- Keeps gear grease away from two motors where a rectangular gear housing passes through an 8 mm wall in a robot's forearm.
- The housing has a groove all round, 6 mm wide. Its floor measures 81.8 × 43.8 mm with square corners.
- The opening in the wall is 90 × 52 mm, also square, and centred on the groove's floor: 4.1 mm from floor to wall on every side.
- The wall is in two halves. The housing goes into the first half sideways, then the second closes over it; both have 1.2 mm lead-in chamfers where they meet, and flange sealant closes the joint.
- Grease splash, no pressure, nothing moves.
- It must stay in the groove during assembly.
- 200 a year.

Nothing moves here and there is no pressure, so a flat frame with a light squeeze will do. NBR stands grease, and a laser cuts the frame from 4 mm sheet with no mould.

The frame is 5 mm wide in a 4.1 mm gap, squeezed by 0.9 / 5 = 18 %. Rubber hardly changes volume, so it needs somewhere to go: its 20 mm² section lies in a space of 6 × 4.1 = 24.6 mm².

Inside it measures 81.4 × 43.4 mm, 0.4 mm less than the groove's floor each way. That stretch of up to 1 % holds it in the groove while the housing is lowered in. Outside it measures 91.4 × 53.4 mm. Its corners are square because those of the opening are; an O-ring cord would round them off and leave four leaks.

Where the halves of the wall meet, their chamfers leave a notch 1.2 mm deep on each side of the opening. The frame reaches only 0.9 mm into it, so the joint's sealant must be run into both notches before the second half goes on.

CAD program (CadQuery, mm):

```python
"""Dam seal. It is stretched onto the floor of its groove, and its square corners fill those of the opening.
It lies flat on z = 0 with its middle at x = 4, since x counts from the gear shafts in the housing."""

import cadquery as cq

HYPOID_LIFT = 9  # of a pinion's axis above its ring
J5_RING_Y = 85
RING_T = 10
PINION_Y = J5_RING_Y + RING_T + HYPOID_LIFT
TWIN_SEAT = 74
TWIN_BACK = -21
TWIN_CORE = 88
DAM_GAP = 1
DAM_SEAL_W = 5
DAM_SEAL_T = 4
DAM_STRETCH = 0.2
DAM_GLAND = 4.1

TWIN_FOOT = PINION_Y - TWIN_SEAT
DAM_GROOVE = DAM_GLAND - DAM_GAP


def dam_floor(out=0):
    """The size in x and y of the floor of the seal's groove round the housing, or of an outline so far outside it."""
    length = TWIN_FOOT - DAM_GLAND - (TWIN_BACK + DAM_GROOVE)
    width = TWIN_CORE - 2 * DAM_GROOVE
    return length + 2 * out, width + 2 * out


middle = (TWIN_BACK + DAM_GROOVE + TWIN_FOOT - DAM_GLAND) / 2

seal = (
    cq.Workplane("XY", origin=(middle, 0, 0))
    .rect(*dam_floor(DAM_SEAL_W - DAM_STRETCH))
    .rect(*dam_floor(-DAM_STRETCH))
    .extrude(DAM_SEAL_T)
)

result = seal
```
